One pin is to serve two pivots in the plastic front of a battery module. Each product takes two, so 40,000 a year.

Heights are from the housing's underside, in mm. The housing is 30 high, and nothing may stand out above or below it. At the bottom the pin must hold itself in a 1.95 bore, which reaches up to 3 at one pivot and to 9 at the other. Above that, moving parts with bores of 2.1 to 2.2 turn on it. At the top there is a counterbore 3 wide. Its floor is at 29.2 in the housing at one pivot, and at 28.9 in a lever at the other, which must keep 0.3 end play. The pin is pressed in from above against a flat anvil under the housing. The worst side load is 210 N, just above the 9 mm level.

The anvil sets the height of the tip, so the pin's own length sets the end play. I make it 30 mm overall with a head 0.8 thick. The head's underside then stands at 29.2: on the floor of one counterbore and 0.3 above the other.

The shank is 2.0 mm. It passes the running bores freely and is tight in the 1.95 ones. In shear, 210 N over 3.1 mm² is 67 MPa, little for hardened bolt steel. The head is 2.8 wide, inside the 3 mm counterbore, and small enough to form from wire in one blow. The tip narrows by 0.2 a side over 0.4 mm to find the tight bore.

A fine knurl is rolled near the tip for grip and isn't part of the plain drawn profile.

CAD program (OpenSCAD, mm):

```openscad
// Pin.

$fn = 96;

HEIGHT = 30;
PIN_D = 2;
PIN_HEAD_D = 2.8;
PIN_HEAD_H = 0.8;

module pin_profile() {
    r = PIN_D / 2;
    head_r = PIN_HEAD_D / 2;
    neck = HEIGHT - PIN_HEAD_H;
    polygon([
        [0, 0],
        [r - 0.2, 0],
        [r, 0.4],
        [r, neck],
        [head_r, neck],
        [head_r, HEIGHT - 0.2],
        [head_r - 0.2, HEIGHT],
        [0, HEIGHT]
    ]);
}

rotate_extrude() pin_profile();
```
